Between a wearer's shin and the metal adjusting bar of a leg exoskeleton lies a thin plastic guard, and this piece cushions it. Heights are from the guard's bend line, above which it leans forward by 7.5°. The guard is 30 mm wide and runs from 169 mm below to 65 mm above. On either side, about 38 mm from the centre line, the shell's flanks turn away at 65° to the guard. Two straps cross behind the leg, the upper one from 9 mm below to 29 mm above, the lower one from 57 to 95 mm below. The piece carries none of the pack's weight, only the shin leaning on it, through sweat, rain and mud. It must come off by hand to reach nuts. Yearly need: 400.

Closed-cell foam doesn't soak up sweat or rain. At 8 mm thick it is cut flat from sheet and then formed warm, so it needs no mould.

The pad is 44 mm wide and 244 mm long, which covers the guard's edges by 7 mm at the sides and 5 mm at the ends. Its upper part bends forward by 7.5° with the guard.

Two wings hold it in place. They bend by 65° to lie on the shell's flanks, where tape can grip and let go again. They are 44 mm tall and sit in the 48 mm between the two straps, so neither strap rides on them. The inside of each wing's bend has a 14 mm radius, which the foam takes without creasing.

The model, in build123d:

```python
"""Shin pad. y runs up the leg from the knee, so that the guard's bend line lies at y = -164; z runs from the guard's face toward the shin."""

import math
from build123d import *

SHIN = 463
FORK_DROP = 148                              # ankle roll axis above the ankle pivots
ROLL_Z = FORK_DROP - SHIN
SKIN = 1
SHEET = 1.5
FOAM = 8
SHIN_WAIST = (-58, 14, 28, 25)
ADJUST_PITCH = 10
SHIN_TRAVEL = (0, 80)
ADJUSTER_T = 13
ADJUSTER_END = 11
ADJUSTER_TAPER, SHIN_LEAN = 60, 7.5          # its top end thins out, and the pad leans forward with it, as the shin does
ADJUSTER_SCREWS = (40, 60, 120)              # above the roll axis
SHIN_PAD_W = 44
SHIN_PAD_Z = (-338, -94)
SHIN_WING_Z = (-218, -174)
SHIN_WING = 12
SHIN_WING_R = 14
DOUBLER_T = 2
ADJUSTER_Y = SHIN_WAIST[0] + SHEET + DOUBLER_T


def polar(r, degrees):
    return r * math.cos(math.radians(degrees)), r * math.sin(math.radians(degrees))


def both_sides(half):
    """A whole outline from the corners of its half at +x."""
    return half + [(-x, *rest) for x, *rest in reversed(half)]


def outline(corners):
    """A face from corners (x, y, radius)."""
    edges, ends = [], []
    for k, (x, y, r) in enumerate(corners):
        p = Vector(x, y)
        a, b = ((Vector(*corners[(k + i) % len(corners)][:2]) - p).normalized() for i in (-1, 1))
        half = math.radians(a.get_angle(b)) / 2
        ends.append((p + a * (r / math.tan(half)), p + b * (r / math.tan(half))))
        if r:
            edges.append(Edge.make_three_point_arc(ends[-1][0], p + (a + b).normalized() * (r / math.sin(half) - r), ends[-1][1]))
    edges += [Edge.make_line(p[1], q[0]) for p, q in zip(ends, ends[1:] + ends[:1])]
    face = Face(Wire(edges))
    return face if face.normal_at().Z > 0 else -face


RIBS = 28                                    # sections through a bend whose edges slant


def k_factor(r, t):
    return 0.38 if r <= t else 0.43 if r <= 3 * t else 0.5


def allowance(r, angle, t):
    return math.radians(abs(angle)) * (r + k_factor(r, t) * t)


def folded(flat, t, bend, both=True):
    """The flat, bent once along y; with both, on either side of x = 0."""
    start, r, angle = bend
    length, axis = allowance(r, angle, t), Axis((start, 0, t + r), (0, -1, 0))
    face = flat.faces()[0]
    between = lambda a, b: [Solid.extrude(f, (0, 0, t)) for f in face.intersect(Face.make_rect(b - a, 2000).moved(Pos((a + b) / 2, 0))).faces()]

    def across(share):
        x = start + share * length
        span = face.intersect(Edge.make_line((x, -1000), (x, 1000))).edges()[0].bounding_box()
        return Wire.make_polygon([(start, y, z) for y, z in ((span.min.Y, 0), (span.max.Y, 0), (span.max.Y, t), (span.min.Y, t))])

    ribs = [across(k / RIBS) for k in range(RIBS + 1)]
    if all((w.center() - ribs[0].center()).length + abs(w.length - ribs[0].length) < 1e-4 for w in ribs):
        curve = Solid.revolve(Face(ribs[0]), angle, axis)
    else:
        curve = Solid.make_loft([w.rotate(axis, angle * k / RIBS) for k, w in enumerate(ribs)])
    wing = [curve, *(s.moved(Pos(-length, 0)).rotate(axis, angle) for s in between(start + length, 1000))]
    with BuildPart() as part:
        add([*between(-start if both else -1000, start), *wing, *(s.mirror(Plane.YZ) for s in wing if both)])
    return part.part


def on_flank(section, y, out=0):
    """The point of a shell's flank at y, moved outward from its outer face."""
    front, crown, r, flare = section
    nx, ny = polar(1, -flare)
    return crown + r * nx + (y - front - r - r * ny) * math.tan(math.radians(flare)) + out * nx, y + out * ny


def hole_row(screws, travel):
    """Heights of the holes that these screws need in a bar that is moved up by this travel."""
    return range(screws[0] - max(travel), screws[-1] - min(travel) + 1, ADJUST_PITCH)


ADJUSTER_ROW = hole_row(ADJUSTER_SCREWS, [-v for v in SHIN_TRAVEL])
ADJUSTER_TOP = ADJUSTER_ROW[-1] + ADJUSTER_END
GUARD_Y = ADJUSTER_Y + ADJUSTER_T
SHIN_KINK = ROLL_Z + ADJUSTER_TOP - ADJUSTER_TAPER - SHIN_TRAVEL[0]
WING_ANGLE = 90 - SHIN_WAIST[3]
WING_CORNER = on_flank(SHIN_WAIST, GUARD_Y + SKIN - SHEET * math.cos(math.radians(WING_ANGLE)), -SHEET)[0]
WING_BEND = (WING_CORNER - (SHIN_WING_R + FOAM) * math.tan(math.radians(WING_ANGLE / 2)), SHIN_WING_R, WING_ANGLE)
TONGUE_BEND = (SHIN_KINK, 30 + SKIN, SHIN_LEAN)
UP_THE_SHIN = Plane((0, 0, 0), x_dir=(0, 1, 0), z_dir=(0, 0, -1)).location


def shin_pad_flat():
    w, wing = SHIN_PAD_W / 2, WING_BEND[0] + allowance(*WING_BEND[1:], FOAM) + SHIN_WING
    return outline(both_sides([(w, SHIN_PAD_Z[0], 16), (w, SHIN_WING_Z[0], 1), (wing, SHIN_WING_Z[0], 8), (wing, SHIN_WING_Z[1], 8), (w, SHIN_WING_Z[1], 1),
                               (w, SHIN_PAD_Z[1], 16)]))


tongue, trough = shin_pad_flat().split(Plane((0, SHIN_KINK - 1, 0), z_dir=(0, 1, 0)), Keep.BOTH)
halves = [folded(trough, FOAM, WING_BEND), Pos(0, 0, FOAM) * UP_THE_SHIN * folded(Rot(0, 0, -90) * tongue, FOAM, TONGUE_BEND, both=False)]
with BuildPart() as part:
    add(halves)

result = part.part
```
